- Holds down the plastic follower that closes the stem seal of a small gas needle valve.
- Datum: the top of the valve's bonnet, on the stem's axis.
- The bonnet has an outside thread, M12 x 1, over its top 10 mm. Its own 19 mm hexagon begins 12 mm below the datum.
- The follower's rim, 10.5 mm across and 1 mm thick, lies on the bonnet's top and must be clamped there.
- The stem, 5 mm across, turns and rises by 2 mm; it must not rub.
- A hand knob's underside is 18 mm above the datum at its lowest.
- Dry argon or nitrogen at 0.2 bar, or vacuum. Fitted with an ordinary spanner before the knob.
- 20 a year.

This is a cap nut with a hole for the stem. I turn it from 17 mm hexagon bar in 316L, which leaves 2.5 mm of wall outside the M12 thread at the flats.

The bore is 10 mm deep. Its last 2 mm are relieved to 12.3 mm: the threading tool runs out there, and the nut's floor can come down flat on the follower's rim without binding on the thread's end. Once the rim is clamped the nut is tight, so the seal's squeeze doesn't depend on the fitter's hand.

Fitted, the nut reaches from 9 mm below the datum to 9 mm above it. It clears the bonnet's hexagon by 3 mm and the knob by 9 mm. The hexagon is 13 mm long, and a 13 mm round neck makes up the rest. The stem's hole is 5.5 mm, so the follower guides the stem, not the nut.

The part in OpenSCAD (millimetres):

```openscad
// Gland nut. Its open end lies on z = 0, which is 9 mm below the bonnet's top once fitted; z points to the knob.

$fn = 96;

CLEAR = 5.5;  // hole for the plain 5 mm stem
LEAD_IN = 0.8;
NEEDLE_MOUNT = 12;
NEEDLE_BONNET_TOP = 31;
FOLLOWER_RIM_T = 1;
GLAND_AF = 17;
GLAND_FROM = 22;
GLAND_HEX_L = 13;
GLAND_L = 18;
GLAND_NECK_D = 13;
GLAND_DEPTH = NEEDLE_BONNET_TOP + FOLLOWER_RIM_T - GLAND_FROM;
GLAND_RELIEF_D = 12.3;
GLAND_RELIEF_W = 2;
eps = 0.01;


// A round piece, from the corners of its half section as [diameter, z].
module turned(corners)
    rotate_extrude()
        polygon([for (c = corners) [c[0] / 2, c[1]]]);

// A length of hexagon bar up from z = 0, its corners chamfered at both ends.
module hexagon(flats, length) {
    over = 1.2 * flats;
    drop = 0.06 * flats;
    intersection() {
        linear_extrude(length)
            circle(d = flats / cos(30), $fn = 6);
        turned([[0, 0], [flats - 0.4, 0], [over, drop], [over, length - drop], [flats - 0.4, length], [0, length]]);
    }
}


difference() {
    union() {
        hexagon(GLAND_AF, GLAND_HEX_L);
        turned([[0, 0], [GLAND_NECK_D, 0], [GLAND_NECK_D, GLAND_L - LEAD_IN], [GLAND_NECK_D - 2 * LEAD_IN, GLAND_L], [0, GLAND_L]]);
    }
    translate([0, 0, -eps])
        cylinder(d = CLEAR, h = GLAND_L + 2 * eps);
    translate([0, 0, -eps])
        cylinder(d = NEEDLE_MOUNT, h = GLAND_DEPTH + eps);  // M12 x 1
    translate([0, 0, GLAND_DEPTH - GLAND_RELIEF_W])
        cylinder(d = GLAND_RELIEF_D, h = GLAND_RELIEF_W);
}
```
